Where an output cable leaves a solar junction box, it lies in a hood that is open underneath. This piece closes the hood and holds the cable.

- Hood opening, from the box's underside: 9.8 mm wide there, narrowing evenly to 7.6 mm at the cable's axis, 6.4 mm up. It is 14 mm long and open at the outer end; the inner end stops at the edge of the box's floor, which is 1.8 mm thick.
- The hood forms the upper half of the cable's seat: a 5.8 mm bore with three ring ribs of 4.9 mm inside diameter, 1.2 mm wide and 4 mm apart, the middle one at mid-length.
- The hood is PBT-GF30 V0.
- Cable: 5.8 mm over a soft jacket. A pull on it must not reach the weld inside.
- Liquid potting behind must not leak out, nor water get in.
- Before the potting is poured, the box is set on the module's rear glass in a bed of silicone 0.8 mm thick, which also covers the undersides of hood and clamp.
- Fitted by machine from below, outdoors for 30 years.
- 2,000,000 a year.

The seam has to be tight without a gasket, so the clamp is welded in ultrasonically. That calls for the hood's own plastic, PBT-GF30 V0, injection moulded.

It is a wedge 14 mm long that follows the opening and centres itself as it is pushed up. It is oversize by 0.1 mm on each flank and on the two top lands beside the cable. This extra melts into the hood and closes the seam on both sides from the underside right up to the jacket. The inner end has no extra and only butts against the edge of the box's floor; the silicone bed closes that joint from below.

The top carries the lower half of the 5.8 mm bore, with three half-ring ribs facing those in the hood. Together they squeeze the jacket to 4.9 mm, about 15%, which grips it against a pull and seals round it. Under the bore 3.5 mm of plastic remains to carry the welding force. The bore is open upward, so the mould needs no side core.

The part in CadQuery (millimetres):

```python
"""Cable clamp. Flanks and top lands are oversize and melt into the hood, so the seam is shut from the bed to the cable."""

from math import radians, tan
import cadquery as cq

DRAFT = 1
SEAT_Z = 4.4
TERMINAL_T = 0.8
TERMINAL_TOP = SEAT_Z + TERMINAL_T
CABLE_D = 5.8
CORE_D = 2.4
CABLE_Z = TERMINAL_TOP + CORE_D / 2
CLAMP_L, CLAMP_W, CLAMP_TOP_W, SEAM_MELT = 14, 9.8, 7.6, 0.1
GRIPS, GRIP_D, GRIP_W, GRIP_PITCH = 3, 4.9, 1.2, 4


def cable_room():
    """The cable's bore, with ring ribs that squeeze the jacket by 15% to grip and seal it."""
    room = cq.Workplane("YZ", origin=(0, 0, CABLE_Z)).circle(CABLE_D / 2).extrude(CLAMP_L, both=True)
    for n in range(GRIPS):
        x = (n - (GRIPS - 1) / 2) * GRIP_PITCH
        rib = (
            cq.Workplane("YZ", origin=(x, 0, CABLE_Z))
            .circle(CABLE_D)
            .circle(GRIP_D / 2)
            .extrude(GRIP_W / 2, both=True)
        )
        room = room.cut(rib)
    return room


def clamp_wedge(length, melt=0):
    top = CABLE_Z + melt
    return (
        cq.Workplane("XY")
        .rect(length, CLAMP_W + 2 * melt)
        .workplane(offset=top)
        .rect(length - 2 * top * tan(radians(DRAFT)), CLAMP_TOP_W + 2 * melt)
        .loft(ruled=True)
    )


result = clamp_wedge(CLAMP_L, SEAM_MELT).cut(cable_room())
```
